Two steel tubes slide in one another in a lopper's handle, and a rear bearing is wanted on the end of the inner one. With that end as datum, the inner tube measures 22.12 mm over its paint and 19 mm in the bore.

A plug with a 19.1 mm shank is fixed in it, and the plug's 23.7 mm flange sits 1 mm behind the tube's end. The outer tube's bore is 24.4 mm and must slide freely, wet or dry. A cut presses the bearing sideways with about 1.1 kN. At full reach an internal bead, 23.2 mm across, strikes its front edge with up to 300 N, and the bearing must hold as the stop. Grit and rain get in. The factory needs 120,000 a year.

Acetal slides well on bare steel and hardly swells. At 24.1 mm across there is 0.3 mm of play; soaking takes about 0.1 mm of it. Nylon could swell by more than the whole gap and jam.

The sleeve is 19 mm long, so 1.1 kN spreads to about 2.4 MPa on its projected area. Its 22.15 mm bore is snug on the painted tube, and with steel under a wall of about 1 mm it cannot cave in.

A 1 mm inward lip at the rear fits the gap between the tube's end and the plug's flange. That holds the sleeve without glue or screws, and the flange backs it up when the bead pulls against it. The bead overlaps its edge by 33 mm², 9 MPa at 300 N if contact is even. It is injection moulded, gated away from the sides that bear, with a chamfer at the rear edge.

CAD program (FreeCAD, mm):

```python
"""Guide sleeve. Snug on the inner tube's powder coat; the plug's flange shuts its lip in against the tube's end.

z runs rearward from the sleeve's front edge; the inner tube's end lies at z = 18.
"""

import FreeCAD as App
import Part
from FreeCAD import Vector

INNER_D = 22
INNER_WALL = 1.5
OUTER_D = 26
OUTER_WALL = 0.8
INNER_BORE, OUTER_BORE = INNER_D - 2 * INNER_WALL, OUTER_D - 2 * OUTER_WALL
GUIDE_D, GUIDE_BORE, GUIDE_L, GUIDE_LIP = OUTER_BORE - 0.3, INNER_D + 0.15, 19, 1  # the rear bearing and pull-out stop

guide = Part.makeCylinder(GUIDE_D / 2, GUIDE_L)
rear_edges = [e for e in guide.Edges if e.BoundBox.ZMin > GUIDE_L - 0.01]
guide = guide.makeChamfer(0.3, rear_edges)
guide = guide.cut(Part.makeCylinder(GUIDE_BORE / 2, GUIDE_L - GUIDE_LIP))
guide = guide.cut(Part.makeCylinder(INNER_BORE / 2 + 0.2, GUIDE_L + 2, Vector(0, 0, -1)))

result = guide
Part.show(result)
```
